- Carries a drone's rotor motor on the end of its arm, and holds and cools the motor's speed controller.
- Datum: arm axis, with x outward from the rotor axis and z up.
- Arm: carbon tube, 50 mm outside, with a 6 mm cross hole at x = 5. It must not be crushed or slip.
- Motor foot at z = 64: four M6 screws on a 66 mm circle, at 45° to the arm, and a 48 mm centring spigot 2 mm long.
- Controller: 56.4 × 22.4 mm in section and 103 mm long, centred at z = 41.5. It slides out along the arm for service. Two M4 screws hold it, through 3 mm ears on its inner end, at y = ±23.5 and z = 59.
- Air is drawn in past both sides; the housing is 140 mm wide inside at the rotor axis, but only 108 mm at x = -45, and its two air ducts, which end beside the mount, stand 109 mm apart.
- A two-part housing is screwed to it.
- Thrust 628 N, torque up to 40 N·m, vibration, rain.
- 480 a year.

Tube, controller and cooling fins all run along the arm, so one extruded section can form them. At 480 a year the die is justified. 6061-T6 extrudes well, conducts heat and takes threads. Each mount is a 100 mm length, then bored and milled.

The bore is extruded at 49 mm and finished to 50.1, for a close fit on the tube. Below it, a 2 mm slit and two M5 screws draw the sleeve shut on the tube, and a 6 mm pin stops it turning or sliding.

Above lies a tunnel, 57 × 23 mm, with 0.3 mm a side for heat-sink paste. Five fins on each flank, 22 mm long and 2.2 mm thick, add about 0.044 m² of surface. They make the mount 106 mm wide, which clears the housing's curved wall by 0.7 mm at the corners of the inner end, and its ducts by 1.5 mm.

Two rails on the roof give the M6 threads 11 mm of metal. A 3 mm deep recess centres the motor. M4 threads in both rails and the lug take the housing.

The part in CadQuery (millimetres):

```python
"""Motor mount."""

import math
import cadquery as cq


def sin(angle):
    return math.sin(math.radians(angle))


def cos(angle):
    return math.cos(math.radians(angle))


def step(point, angle, ahead, left=0):
    """The point that lies so far ahead and to the left, looking along the angle."""
    return point[0] + ahead * cos(angle) - left * sin(angle), point[1] + ahead * sin(angle) + left * cos(angle)


PITCH = {3: 0.5, 4: 0.7, 5: 0.8, 6: 1, 8: 1.25, 12: 1.75, 16: 1.5}
CLEAR = {3: 3.4, 4: 4.5, 5: 5.5, 6: 6.6, 8: 9}
CORE = {3: 2.5, 4: 3.3, 5: 4.2, 6: 5, 8: 6.8, 16: 14.5}
LEAD_IN = 0.5
CROSS_PIN_D = 6
SLIT = 2
MOUNT_X, MOUNT_TOP, SLEEVE_D, SLEEVE_BORE, LUG_W, LUG_Z, LUG_SCREW_Z = (-45, 55), 64, 56, 50.1, 20, -41, -34
TUNNEL_W, TUNNEL_Z, TUNNEL_WALL, RAIL_Y, WEB_W = 57, (30, 53), 2.5, (17, 31), 36
FIN_L, FIN_T, FIN_Z = 22, 2.2, [28.6 + 5.5 * k for k in range(5)]
LUG_SCREWS, MOUNT_PIN_X, ESC_SCREWS, ESC_THREAD = (-32, 40), 5, [(-23.5, 59), (23.5, 59)], 11
POD_SCREWS, POD_THREAD = [(45, RAIL_Y[1], 59.5), (-12, LUG_W / 2, LUG_SCREW_Z)], 8
MOTOR_PCD = 66
PILOT_D = 48
PILOT_H = 2
MOTOR_SCREWS = [step((0, 0), 45 + 90 * k, MOTOR_PCD / 2) for k in range(4)]


def level(z):
    return cq.Plane.named("XY", (0, 0, z))


def cheek(y):
    """The plane at y, looking outward; a spot (x, z) on it lies at x, -z on the left and at x, z on the right."""
    return cq.Plane(origin=(0, y, 0), xDir=(1, 0, 0), normal=(0, math.copysign(1, y), 0))


def holes(plane, spots, d, depth):
    """Round holes from the plane into the piece, as a body to cut away."""
    return cq.Workplane(plane).pushPoints(spots).circle(d / 2).extrude(-depth)


def tapped(plane, spots, d, depth):
    """Blind threads, drilled three pitches deeper."""
    return holes(plane, spots, d, depth).union(holes(plane, spots, CORE[d], depth + 3 * PITCH[d]))


def pair(at, dx, dy=0):
    return [(at[0] - dx, at[1] - dy), (at[0] + dx, at[1] + dy)]


def mount_profile():
    """The extruded section: sleeve with its lug, finned tunnel for the controller, and two rails for the motor."""
    low, high, half = TUNNEL_Z[0] - TUNNEL_WALL, TUNNEL_Z[1] + TUNNEL_WALL, TUNNEL_W / 2 + TUNNEL_WALL
    length = MOUNT_X[1] - MOUNT_X[0]

    def bars(spots, width, height):
        return (
            cq.Workplane("YZ", origin=(MOUNT_X[0], 0, 0))
            .pushPoints(spots)
            .rect(width, height)
            .extrude(length)
        )

    return (
        cq.Workplane("YZ", origin=(MOUNT_X[0], 0, 0))
        .circle(SLEEVE_D / 2)
        .extrude(length)
        .union(bars([(0, LUG_Z / 2)], LUG_W, -LUG_Z))
        .union(bars([(0, low / 2)], WEB_W, low))
        .union(bars([(0, (low + high) / 2)], 2 * half, high - low))
        .union(bars([(0, z) for z in FIN_Z], 2 * (half + FIN_L), FIN_T).edges("|X").fillet(0.8))
        .union(bars(pair((0, (high + MOUNT_TOP) / 2), sum(RAIL_Y) / 2), RAIL_Y[1] - RAIL_Y[0], MOUNT_TOP - high))
        .cut(bars([(0, sum(TUNNEL_Z) / 2)], TUNNEL_W, TUNNEL_Z[1] - TUNNEL_Z[0]).edges("|X").fillet(1))
    )


mount = (
    mount_profile()
    .cut(holes(cq.Plane.named("YZ", (MOUNT_X[1], 0, 0)), [(0, 0)], SLEEVE_BORE, MOUNT_X[1] - MOUNT_X[0]))
    .faces("<X")
    .edges("%CIRCLE")
    .filter(lambda edge: abs(edge.radius() - SLEEVE_BORE / 2) < 0.01)
    .chamfer(2 * LEAD_IN)
)
mount = (
    mount
    .cut(cq.Workplane("XY").box(2 * MOUNT_X[1], SLIT, -LUG_Z).translate((0, 0, LUG_Z / 2)))
    .cut(holes(level(MOUNT_TOP), [(0, 0)], PILOT_D, PILOT_H + 1))
    .cut(holes(level(MOUNT_TOP), MOTOR_SCREWS, 6, MOUNT_TOP - TUNNEL_Z[1]))
)
rear = cq.Plane(origin=(MOUNT_X[0], 0, 0), xDir=(0, -1, 0), normal=(-1, 0, 0))
mount = mount.cut(tapped(rear, ESC_SCREWS, 4, ESC_THREAD))
rail, lug = POD_SCREWS
for side in (1, -1):
    mount = mount.cut(tapped(cheek(side * rail[1]), [(rail[0], -side * rail[2])], 4, POD_THREAD))
lug_screws = [(x, LUG_SCREW_Z) for x in LUG_SCREWS]
mount = (
    mount
    .cut(holes(cheek(-lug[1]), [(lug[0], lug[2])], 4, LUG_W))
    .cut(holes(cheek(-LUG_W / 2), lug_screws, 5, LUG_W))
    .cut(holes(cheek(-LUG_W / 2), lug_screws, CLEAR[5], LUG_W / 2))
    .cut(holes(cheek(-SLEEVE_D / 2), [(MOUNT_PIN_X, 0)], CROSS_PIN_D, SLEEVE_D))
)

result = mount
```
